The crank pulley of a bread slicer runs on a fixed axle that sticks out from one wall. Distances are from the wall's inner face, in mm.

1. Wall: 4 thick, drilled to suit. Outside, a 3 thick washer and a domed nut finish the joint.
2. The pulley has two ball bearings side by side, each 20 x 47 x 14, with inner rings 28.6 across. The first starts at 9. The inner rings slide on and must be held endways.
3. Belt: pulls about 200 N in one direction, at 17.
4. Connecting rod: pushes and pulls 500 N at 58, 734 times a minute.
5. The rod sweeps across the axle's end, so nothing may stand beyond 48.
6. Flour dust; no upkeep.
7. 1,000 a year.

The rod's force acts well beyond the bearings, so bending governs. At the step where the bearing seat begins, 500 N x 49 mm plus the belt's 200 N x 8 mm makes 26 N m. On 20 mm diameter that is 33 MPa, low for C45 even with a sharp corner.

At the wall the moment is about 32 N m. I give the axle a 40 mm collar, so the clamped joint carries it over a wide face and the M16 stud mainly pulls. The stud is 23 mm long: 4 for the wall, 3 for the washer and 16 in the nut.

From the collar a 26 mm shoulder leads to the first bearing. It touches only the inner ring. The seat is 28 mm long, then comes a groove for a standard circlip, and the axle ends at 40.5 mm, clear of the rod.

It is turned from bar, bearing seat and groove first, then the stud, and blackened against rust.

CAD program (FreeCAD, mm):

```python
"""Stub axle. Its collar lies against the left side at z = 0; the groove takes a DIN 471 circlip."""

import FreeCAD as App
import Part
from FreeCAD import Vector

HALF_W = 250
SIDE_T = 4
INSIDE = HALF_W - SIDE_T
BEARING = (20, 47, 14)
PULLEY_LIP = 3
STUD_D, STUD_L, COLLAR_D, COLLAR_T, SHOULDER_D = 16, 23, 40, 4, 26
PULLEY_X = -240
AXLE_SHOULDER = INSIDE + PULLEY_X + PULLEY_LIP
AXLE_GROOVE = AXLE_SHOULDER + 2 * BEARING[2]
AXLE_END = AXLE_GROOVE + 3.5


def turned(profile):
    """A piece turned about z, from its (radius, z) outline."""
    points = [Vector(radius, 0, z) for radius, z in profile]
    face = Part.Face(Part.makePolygon(points + points[:1]))
    return face.revolve(Vector(0, 0, 0), Vector(0, 0, 1), 360)


r, stud = BEARING[0] / 2, STUD_D / 2

result = turned([
    (0, -STUD_L), (stud - 1.4, -STUD_L), (stud, 1.4 - STUD_L), (stud, 0),
    (COLLAR_D / 2, 0), (COLLAR_D / 2, COLLAR_T), (SHOULDER_D / 2, COLLAR_T),
    (SHOULDER_D / 2, AXLE_SHOULDER), (r, AXLE_SHOULDER),
    (r, AXLE_GROOVE), (r - 0.5, AXLE_GROOVE), (r - 0.5, AXLE_GROOVE + 1.3), (r, AXLE_GROOVE + 1.3),
    (r, AXLE_END - 0.5), (r - 0.5, AXLE_END), (0, AXLE_END),
])
Part.show(result)
```
